Gardeners shorten a sprinkler's throw by closing down its water inlet. They do it from above, through the middle of the nozzle, with a 3 mm screwdriver. This screw is what they turn.

Taking the lower end of the nozzle's central sleeve as datum:
- the sleeve has a 3.4 mm bore and its end is 5.4 mm across; the open screw stops here;
- a plain 2.55 mm hole in ABS runs from 15.1 to 21.1 mm up. The screw must hold itself there at any setting and seal;
- above it a 3.7 mm counterbore ends at the nozzle's top, 26.1 mm up, and nothing may stick out;
- the inlet is a 5.6 mm round port, 4.6 mm below the datum, at the foot of a funnel. The screw must be able to close it.

It is fitted from below, before the port's part. Pressure reaches 4.5 bar, or 11 N on the port. Always wet; 200,000 a year.

A wide head below and a driver slot above mean that this screw works upside down. It is cold headed from stainless 304, which bears standing water, then slotted and thread rolled.

The head is 6.2 mm across, enough to cover the 5.6 mm port, and 1.6 mm thick. From the sleeve's end it travels 4.6 - 1.6 = 3 mm to shut, six turns of the M3 thread.

The thread forms its own way in the 2.55 mm hole, and that tight fit is both brake and seal. It is 14 mm long, so it fills the 6 mm hole at both ends of travel. The tail tapers to 2.45 mm to enter. Below the thread the shank is 2.7 mm and runs free in the sleeve.

At 26 mm under the head, the tail stays 0.1 mm below the nozzle's top when open. Its slot is 0.6 mm wide and 1.2 mm deep. A 2 mm hexagon socket in the head drives the screw in from below.

CAD program (CadQuery, mm):

```python
"""Throttle screw."""

import math

import cadquery as cq

SCREW_D, SCREW_PITCH, SCREW_PILOT = 3, 0.5, 2.55  # M3, which forms its own thread in the plain pilot hole; that brakes and seals it
SCREW_L = 26
SCREW_THREAD = 14
SHANK_D = 2.7
HEAD_D = 6.2
HEAD_H = 1.6
SCREW_SLOT_W = 0.6
SCREW_SLOT_H = 1.2
HEAD_HEX = 2
HEAD_HEX_H = 1

thread = SCREW_L - SCREW_THREAD
screw = (
    cq.Workplane("XZ")
    .moveTo(0, -HEAD_H)
    .lineTo(HEAD_D / 2 - 0.4, -HEAD_H)
    .tangentArcPoint((0.4, 0.4))
    .lineTo(HEAD_D / 2, -0.3)
    .tangentArcPoint((-0.3, 0.3))
    .lineTo(SHANK_D / 2 + 0.2, 0)
    .tangentArcPoint((-0.2, 0.2))
    .lineTo(SHANK_D / 2, thread)
    .lineTo(SCREW_D / 2, thread)
    .lineTo(SCREW_D / 2, SCREW_L - SCREW_PITCH)
    .lineTo(SCREW_PILOT / 2 - 0.05, SCREW_L)
    .lineTo(0, SCREW_L)
    .close()
    .revolve(360, (0, 0, 0), (0, 1, 0))
)

slot = cq.Workplane("XY", origin=(0, 0, SCREW_L)).box(SCREW_D + 1, SCREW_SLOT_W, 2 * SCREW_SLOT_H)
socket = (
    cq.Workplane("XY", origin=(0, 0, -HEAD_H))
    .polygon(6, HEAD_HEX / math.cos(math.pi / 6))
    .extrude(HEAD_HEX_H)
)

result = screw.cut(slot).cut(socket)
```
